In a small quadcopter this shaft joins a driven gear to the rotor above it. All heights are in mm from the underside of the arm.
- Two fixed bronze bushes, bore 1.55: z 1.6 to 3.2 and z 10.8 to 12.4.
- Gear: bore 1.46, pressed on from below, with its underside at z 3.45 and its top at z 7.7 while the rotor lifts. The shaft must set this height.
- Rotor hub: bore 1.33, from z 13.9 to 17.2, pressed on from above.
- The shaft goes in from below, through the upper bush.
- The housing's floor is at z 1.0 and must not be touched.
- Lift up to 0.36 N, torque up to 5 mN m, 7,000 rpm.
- Oiled once, for life; dry air.
- 200,000 a year.

Lift has to go into the upper bush, so the shaft needs a shoulder below it. I give it a 2.2 mm collar, 3.1 mm long. The gear stops against its lower face, and the upper face runs on the bush, which puts the gear's top at z 7.7. At full throttle, 0.36 N of lift and about 0.32 N of push from the gear teeth on 1.9 mm² make 0.36 MPa, which is easy for oiled bronze.

Turning from 2.2 mm bar would cut away more than half of the section along the journals. At 200,000 a year I head it from stainless wire of the collar's size: both ends are extruded down to 1.5 mm and coned, and knurls are rolled where the gear and hub sit.

The top end is necked to 1.35 mm, so that its knurl passes through the bush without scoring it. There, 5 mN m gives only about 10 MPa in torsion. The shaft is 15.8 mm long and ends about 0.4 mm above the floor. Under a push from above, the gear lands on the lower bush after 0.25 mm, and the shaft still clears the floor by 0.2 mm.

CAD program (CadQuery, mm):

```python
"""Rotor shaft. Knurled where the gear and the hub sit; the knurls are not drawn. The gear stops on the collar, whose other face carries the lift.

z = 0 is the shaft's lower end, 1.4 above the arm's underside; lift raises it by 0.05.
"""

import cadquery as cq

LEAD = 0.3
MOTOR_Z = 4.9
CROWN_ROOT = 1.85
CROWN_T = 0.9
SHAFT_D = 1.5
COLLAR_D = 2.2
SHAFT_Z0 = 1.4
SHAFT_Z1 = 17.2
SHAFT_LEAD = 0.2
UPPER_BUSH_Z = 10.8
NECK_D = 1.35
GEAR_LIFT = 0.05
HUB_Z = 13.9
CROWN_WEB = MOTOR_Z + CROWN_ROOT
CROWN_TOP = CROWN_WEB + CROWN_T
SHAFT_L, NECK_Z = SHAFT_Z1 - SHAFT_Z0, HUB_Z - SHAFT_Z0
COLLAR = (CROWN_TOP - SHAFT_Z0, UPPER_BUSH_Z - GEAR_LIFT - SHAFT_Z0)
SHAFT_PROFILE = [(0, 0), (SHAFT_D / 2 - SHAFT_LEAD, 0), (SHAFT_D / 2, LEAD), (SHAFT_D / 2, COLLAR[0]), (COLLAR_D / 2, COLLAR[0]), (COLLAR_D / 2, COLLAR[1]),
                 (SHAFT_D / 2, COLLAR[1]), (SHAFT_D / 2, NECK_Z - 0.4), (NECK_D / 2, NECK_Z - 0.1), (NECK_D / 2, SHAFT_L - LEAD), (NECK_D / 2 - SHAFT_LEAD, SHAFT_L), (0, SHAFT_L)]

shaft = cq.Workplane("XZ").polyline(SHAFT_PROFILE).close().revolve(360, (0, 0), (0, 1))

result = shaft
```
